A packer lifts each middle insulator of a wall-mounted disconnector 1 mm off its steel base and gives the brittle moulding a flat bed across a groove about 25 mm wide. From the insulator's centre, two M6 screws pass through at 25 mm left and right. A driver must also reach two screws inside the insulator, 8 mm above and below centre, through a slot in the base 12 mm wide and 28 mm long. The insulator's foot is 35.5 mm square, with ears that make it 70 mm long overall. The load is steady screw clamping, indoors and near warm contacts. The works needs 9,000 a year.

The pad has to stay 1 mm thick under screw pressure and warmth, so I choose hard phenolic laminate over a soft gasket. It is laser-cut from 1 mm sheet and needs no forming.

The outline is 68 x 41 mm. That supports the insulator's foot with nearly 3 mm to spare above and below, and runs under both ears to within 1 mm of their ends. The corners have an 8 mm radius.

Two 6.6 mm holes, 50 mm apart, clear the M6 screws, which also locate the pad. The central slot repeats the base's opening, 12 x 28 mm, so a driver passes straight through to the inner screws.

The model, in build123d:

```python
"""Pad."""

from build123d import *

M6_HOLE = 6.6
ACCESS_W = 12  # a slot behind each insulator lets a driver reach the post screws
EAR_PITCH = 50
PAD_W, PAD_H, PAD_T, PAD_R = 68, 41, 1, 8
POST_SCREWS = 16  # two M5 from inside the insulator

with BuildPart() as p:
    with BuildSketch():
        RectangleRounded(PAD_W, PAD_H, PAD_R)
        SlotCenterToCenter(POST_SCREWS, ACCESS_W, rotation=90, mode=Mode.SUBTRACT)
    extrude(amount=PAD_T)
    with GridLocations(EAR_PITCH, 0, 2, 1):
        Hole(M6_HOLE / 2)

result = p.part
```
